To change the height of a wearable chair, the user presses this part with a thumb on the front of each leg, which moves a steel lever at the back by 3.6 mm. The leg's front slopes, from 10.3 mm behind the pressed face at the button's upper edge to 14.7 mm at its lower one. In it, centred on that face, is a well 21.6 by 28.6 mm, narrowing slightly to its floor 17.6 mm behind the face, with a notch 7.8 mm wide and 1.5 mm high in its upper edge; a coil spring, 11 mm across with 1.1 mm wire and 15.3 mm long at rest, stands on the floor and pushes back with 24 to 31 N. The lever lies in the middle plane and is reached by a 3 mm cross pin 59.5 mm behind the face, but a sliding strut is in between and leaves free only two slots, 7.7 to 11.1 mm from the middle; in line with them, the leg's walls have openings of 2.8 by 9.5 mm in the well's floor and 2.2 by 8.9 mm behind the strut; the annual quantity is 40,000, for use in rain and mud.

The thumb is in front and the lever behind a moving strut, so the button needs legs that go round it. Two of them, 2.3 mm thick and 9 mm high at the cap and drafted to 1.3 by 8 mm at their tips, run through the free slots with at least 0.6 mm on each side, and through the leg's walls with 0.2 to 0.4 mm. They end in 3.2 mm eyes for the cross pin. The spring bears on the cap itself, so each leg carries only half of what the thumb gives beyond the spring's force, and at most half of that force when the spring draws the lever back.

The cap widens from 17.5 by 27 mm at the face to 21 by 28 mm at its open end, which guides it in the well once it is pressed. At rest the upper edge is 3.7 mm inside the sloping mouth, but the lower edge stands 0.7 mm outside it, with only 0.3 mm to spare below, and a square corner could catch there. So could the lowest 5 mm of each side, which stands outside too, with the same 0.3 mm to spare. A bevel of 0.5 mm therefore runs along the lower edge, round its corners and 5 mm up each side, so that the cap enters the well with 0.8 mm to spare. It leaves 1.3 mm of the lower wall to land on the well's floor. The cap is 14 mm deep, so it meets the well's floor after exactly 3.6 mm and the lever cannot be overdriven.

Inside, walls of 1.8 to 2.6 mm leave room for the spring, and a small cross keeps it centred. A key on the top edge fits the well's notch, so the button goes in only one way up. The upper edge of the face also has a nail notch.

Acetal slides in a nylon well without grease. Cap and legs are one moulding, with side pins for the eyes.

The part in FreeCAD (millimetres):

```python
"""Button. The cap's face lies at y = 0; two legs reach past the strut to the steel lever."""

import math

import FreeCAD as App
import Part
from FreeCAD import Vector

DRAFT = 0.6
PLAY = 0.2
CORNER_R = 1.2
BUTTON_W = 21
BUTTON_H = 28
BUTTON_DEPTH = 14
BUTTON_WALL = 2.3
BUTTON_FACE_W, BUTTON_FACE_H, BUTTON_KEY_W, BUTTON_KEY_H = 17.5, 27, 7, 1.5
BUTTON_LEG_H = 9
BUTTON_BEVEL, BUTTON_BEVEL_H = 0.5, 5  # and how far it runs up each side
SPRING_D = 11
SPRING_WIRE = 1.1
LEVER_Y = 59.5
SMALL_PIN_D = 3


def section(width, high, radius, y, x=0, z=0):
    """A rectangle across the leg, centred at x and z, with its corners rounded if radius > 0."""
    a, b = width / 2 - radius, high / 2 - radius
    centres = [Vector(a, b, 0), Vector(-a, b, 0), Vector(-a, -b, 0), Vector(a, -b, 0)]
    if radius > 0:
        corners = [
            Part.makeCircle(radius, centre, Vector(0, 0, 1), 90 * i, 90 * i + 90)
            for i, centre in enumerate(centres)
        ]
        edges = []
        for corner, following in zip(corners, corners[1:] + corners[:1]):
            edges.append(corner)
            edges.append(Part.makeLine(corner.Vertexes[-1].Point, following.Vertexes[0].Point))
        wire = Part.Wire(edges)
    else:
        wire = Part.makePolygon(centres + centres[:1])
    wire.Placement = App.Placement(Vector(x, y, z), App.Rotation(Vector(1, 0, 0), 90))
    return wire


def drafted(width, high, radius, start, end, angle=DRAFT, x=0, z=0):
    """A prism that narrows by the draft angle from y = start to y = end."""
    inset = abs(end - start) * math.tan(math.radians(angle))
    return Part.makeLoft(
        [
            section(width, high, radius, start, x, z),
            section(width - 2 * inset, high - 2 * inset, max(radius - inset, 0), end, x, z),
        ],
        True,
        True,
    )


def pocket(width, high, corner, start, floor, radius, angle=DRAFT):
    """The room of a drafted pocket, with the edge of its floor rounded."""
    room = drafted(width, high, corner, start, floor, angle)
    return room.makeFillet(radius, [e for e in room.Edges if abs(e.CenterOfMass.y - floor) < 0.01])


button = Part.makeLoft(
    [
        section(BUTTON_FACE_W, BUTTON_FACE_H, 1.8, 0),
        section(BUTTON_W, BUTTON_H, 1.8, BUTTON_DEPTH),
    ],
    True,
    True,
)
button = button.makeFillet(1.2, [e for e in button.Edges if e.CenterOfMass.y < 0.01])

# key on the top
key = drafted(BUTTON_KEY_W, 2 * BUTTON_KEY_H, 0.8, BUTTON_DEPTH, 3, 1, z=BUTTON_H / 2)
button = button.fuse(key).removeSplitter()

# nail notch in the upper edge
button = button.cut(Part.makeSphere(6, Vector(0, -4.6, BUTTON_FACE_H / 2 + 1.6)))

mouth_w, mouth_h = BUTTON_W - 2 * BUTTON_WALL, BUTTON_H - 2 * BUTTON_WALL + 1
button = button.cut(pocket(mouth_w, mouth_h, 2.6, BUTTON_DEPTH, BUTTON_WALL, CORNER_R, 6))

# bevel on the part of the open end that stands outside the well at rest
bevel = Part.makeBox(
    2 * BUTTON_W,
    BUTTON_BEVEL,
    2 * BUTTON_BEVEL_H,
    Vector(-BUTTON_W, BUTTON_DEPTH - BUTTON_BEVEL, -BUTTON_H / 2 - BUTTON_BEVEL_H),
)
bevel = bevel.cut(
    drafted(BUTTON_W, BUTTON_H, 1.8, BUTTON_DEPTH - BUTTON_BEVEL, BUTTON_DEPTH, 45)
)
button = button.cut(bevel)

# cross that centres the spring
cross_w = SPRING_D - 2 * SPRING_WIRE - 0.6
cross = drafted(cross_w, 1.4, 0, BUTTON_WALL, BUTTON_WALL + 6, 1)
cross = cross.fuse(drafted(1.4, cross_w, 0, BUTTON_WALL, BUTTON_WALL + 6, 1)).removeSplitter()
button = button.fuse(cross).removeSplitter()

leg_end = LEVER_Y + 3.8
legs = [
    drafted(BUTTON_WALL, BUTTON_LEG_H, 0, BUTTON_DEPTH, leg_end, x=side * (BUTTON_W - BUTTON_WALL) / 2)
    for side in (-1, 1)
]
button = button.multiFuse(legs).removeSplitter()
button = button.makeChamfer(
    1.5,
    [e for e in button.Edges if e.CenterOfMass.y > leg_end - 0.01 and e.BoundBox.ZLength < 0.01],
)

button = button.cut(
    Part.makeCylinder(
        (SMALL_PIN_D + PLAY) / 2,
        BUTTON_W + 2,
        Vector(-(BUTTON_W + 2) / 2, LEVER_Y, 0),
        Vector(1, 0, 0),
    )
)

result = button
Part.show(result)
```
